A serving robot's rear caster hangs from an upper arm, which is fixed above a lower arm that swings on a pivot. This part fills the space between the two arms.
- Datum: the lower arm's top face, over the pivot. "Ahead" is away from the caster.
- The upper arm's underside lies 10 mm higher, parallel, and reaches 50 mm ahead of the pivot.
- The lower arm is 30 mm wide, with M8 threads 16 mm behind and 40 mm ahead of the pivot; the upper arm has 9 mm holes above them.
- The caster pushes up with 600 N, shock included, 96 mm behind the pivot.
- The pivot's cheeks stand 34.4 mm apart and rise 1.5 mm above the datum.
- Room: 40 mm behind the pivot, 53 mm ahead, where a damper's slot in the lower arm starts.
- Wet floors; 3,000 a year.

The gap is 10 mm and the lower arm 30 mm wide, so a length of bright 30 x 10 mm flat bar fits as it comes: sawn, drilled in a jig and zinc plated. It passes between the cheeks with 2.2 mm on each side.

I make it one block and not two sleeves, because the caster tries to lever the upper arm off. The arm turns about the block's front end, so that end reaches 50 mm ahead of the pivot, 3 mm short of the damper's slot. The rear screw then pulls at 66 mm from that edge: 600 N x 146 / 66 = 1.3 kN, even if the front screw did nothing. That is small for an M8. The two 9 mm holes leave the screws free to find the threads below.

CAD program (build123d, mm):

```python
"""Caster riser."""

from build123d import *

CLEAR = {2.9: 3.2, 3: 3.4, 3.5: 3.9, 4: 4.5, 5: 5.5, 6: 6.6, 8: 9}
TYRE_D = 173
AXLE_Z = TYRE_D / 2
ARM_W = 30
ARM_H = 25
ARM_NOSE = 24
AXLE_UP = 9
PIVOT_Z = AXLE_Z - AXLE_UP
CASTER_H = 100
RISER_H, RISER_END, RISER_SCREWS = CASTER_H - PIVOT_Z - ARM_H / 2, 50, [(0, -16), (0, 40)]
FOOT = (Align.CENTER, Align.CENTER, Align.MIN)

with BuildPart() as riser:
    with Locations((0, (RISER_END - ARM_NOSE) / 2)):
        Box(ARM_W, ARM_NOSE + RISER_END, RISER_H, align=FOOT)
    with Locations(*RISER_SCREWS):
        Hole(CLEAR[8] / 2)

result = riser.part
```
